A crawling baby toy trails its bare feet behind it, soles up and back, clear of the floor. Design the left one, with heel, arch and toes that can be made out.

The trouser leg closes round the ankle in two halves, upper and lower. Datum is the ankle's centre where leg meets cuff, 12.5 mm above the floor, with y forward into the leg. The cuff's opening is an oval, 8 mm wide and 10.2 mm high, and runs 2 mm back from the datum. The cuff's inner face has an oval recess, 9.6 by 11.8 mm but only 0.1 mm deep, with its floor at y = −0.1. The leg beyond is hollow and wider, about 11 mm across.

Children pull here: 70 N straight back, and 0.34 N m of twist about the leg. Stay 2 mm or more off the floor. We build 200,000 toys a year, with one left foot each.

Since the leg closes in halves, the foot can be held by shape alone. Its root is an oval neck, 7.8 by 10 mm, with a flange of 9.4 by 11.6 mm and 1.2 mm thick just inside the cuff. The flange bears on about 21 mm² of cuff, so 70 N is only 3.3 MPa. The oval also stops the twist, which a round root would leave to friction.

The visible part is one smooth loft shaped by seven ovals, from heel through arch to ball, with five round-ended toes, the big one inward. The lowest toe stays about 3 mm off the floor.

Solid, the ankle would be the thickest lump and would sink. A tapering core enters from the leg's side, where nobody sees its mouth, and runs 10.8 mm deep. It leaves about 1 mm of wall at the neck. The heel above it and the ball beyond it stay solid, about 5 mm thick, so they need a long packing time and may still sink a little.

Skin-coloured ABS, injection-moulded, needs no paint; one slide forms the hollow.

The part in build123d (millimetres):

```python
"""Left foot."""

import math
from build123d import *

LEAN = 3  # degrees by which each arch of an oval leans in from its seams
PLAY = 0.1
SEAM = 0.05  # arch() starts this far from the seam, and oval_wire() closes the gap again
ARCH = (0, 0, 0.2, 0.5, 0.8, 1, 1)  # where the seams and the five heights stand, across the section
CUFF = [(0, 0.1, 0.2), (0.5, 0.2, 0.5), (1.1, 0.15, 0.55), (1.6, -0.15, 0.25), (2, -0.7, -0.5)]
CUFF_L = CUFF[-1][0]
FOOT = [(-2.1, -5.9, 5.7, -7.3, 7.4), (-3.2, -6.3, 5.6, -7.7, 8.7), (-6, -5.8, 5.4, -8.3, 7.9), (-8.5, -4.9, 6.9, -8.5, 2.6),
        (-11.6, -7.8, 7.1, -8.3, 0.5), (-13.4, -6, 5.9, -8.2, -2.2), (-13.8, -4, 4, -7.3, -5.3)]  # y, x from, x to, z from, z to
TOES = [(-4.3, -13.8, -7, 2.1), (-1.2, -14.8, -6.7, 1.5), (1.1, -14.8, -6.4, 1.45), (3.1, -14, -6.1, 1.4), (4.9, -12.7, -5.8, 1.35)]
FOOT_NECK, FOOT_FLANGE, FOOT_FLANGE_L = (3.9, 5), (4.7, 5.8), 1.2  # half sizes of the root
FOOT_CORE = (2, 1.3, -2.3)  # half sizes and height of the hollow's far end


def tan(degrees):
    return math.tan(math.radians(degrees))


def capsule(a, b, r):
    """A toe: a round bar from a to b with ball ends."""
    a, b = Vector(a), Vector(b)
    long, k = (b - a).length, r * math.sqrt(0.5)
    side = Wire([Edge.make_three_point_arc((0, 0, -r), (k, 0, -k), (r, 0, 0)), Edge.make_line((r, 0, 0), (r, 0, long)),
                 Edge.make_three_point_arc((r, 0, long), (k, 0, long + k), (0, 0, long + r)), Edge.make_line((0, 0, long + r), (0, 0, -r))])
    return Solid.revolve(Face(side), 360, Axis.Z).moved(Plane(a, z_dir=b - a).location)


def blend(rows, s):
    """The row at s on the smooth curve that the rows pull along; s = 0 is the first row."""
    ends = [[2 * a - b for a, b in zip(rows[0], rows[1])], *rows, [2 * a - b for a, b in zip(rows[-1], rows[-2])]]
    i = max(min(int(s), len(rows) - 2), 0)
    t = s - i
    weights = ((1 - t) ** 3, 3 * t ** 3 - 6 * t * t + 4, -3 * t ** 3 + 3 * t * t + 3 * t + 1, t ** 3)
    return [sum(w * row[k] for w, row in zip(weights, ends[i:i + 4])) / 6 for k in range(len(rows[0]))]


def arch(row, side):
    """The arch of a section above (side 1) or below (-1) its seams."""
    a, b = Vector(*row[:3]), Vector(*row[3:6])
    heights = [0, *(row[6:11] if side > 0 else row[11:]), 0]
    span = math.hypot((b - a).X, (b - a).Y)
    across = [ARCH[0], heights[1] * tan(LEAN) / span, *ARCH[2:5], 1 - heights[5] * tan(LEAN) / span, ARCH[6]]
    return Edge.make_bezier(*[a + (b - a) * u + Vector(0, 0, side * (h + SEAM)) for u, h in zip(across, heights)])


def oval_wire(y, x0, x1, z0, z1):
    """A full oval across y, as two arches."""
    high = [(z1 - z0) / 2 * k for k in (0.65, 1.05, 1.15, 1.05, 0.65)]
    row = (x0, y, (z0 + z1) / 2, x1, y, (z0 + z1) / 2, *high, *high)
    return Wire([arch(row, side).moved(Pos(0, 0, -side * SEAM)) for side in (1, -1)])


def make_right_foot():
    """Its origin is where the trouser leg meets its cuff."""
    with BuildPart() as foot:
        add(Solid.make_loft([oval_wire(*blend(FOOT, k / 2)) for k in range(2 * len(FOOT) - 1)]))
        for x, y, z, r in TOES:
            add(capsule((0.9 * x, y + 2.2, z + 0.4), (x, y, z), r))
        with BuildSketch(Plane.XZ.offset(-PLAY)):
            Ellipse(*FOOT_NECK)
        extrude(amount=CUFF_L + 1)
        with BuildSketch(Plane.XZ.offset(-PLAY)):
            Ellipse(*FOOT_FLANGE)
        extrude(amount=-FOOT_FLANGE_L)
        with BuildSketch(Plane.XZ.offset(-2)):  # cored from the ankle
            Ellipse(FOOT_NECK[0] - 1, FOOT_NECK[1] - 1)
        with BuildSketch(Plane.XZ.offset(9.5)):
            with Locations((0, FOOT_CORE[2])):
                Ellipse(*FOOT_CORE[:2])
        loft(mode=Mode.SUBTRACT)
    return foot.part


result = mirror(make_right_foot(), Plane.YZ)
```
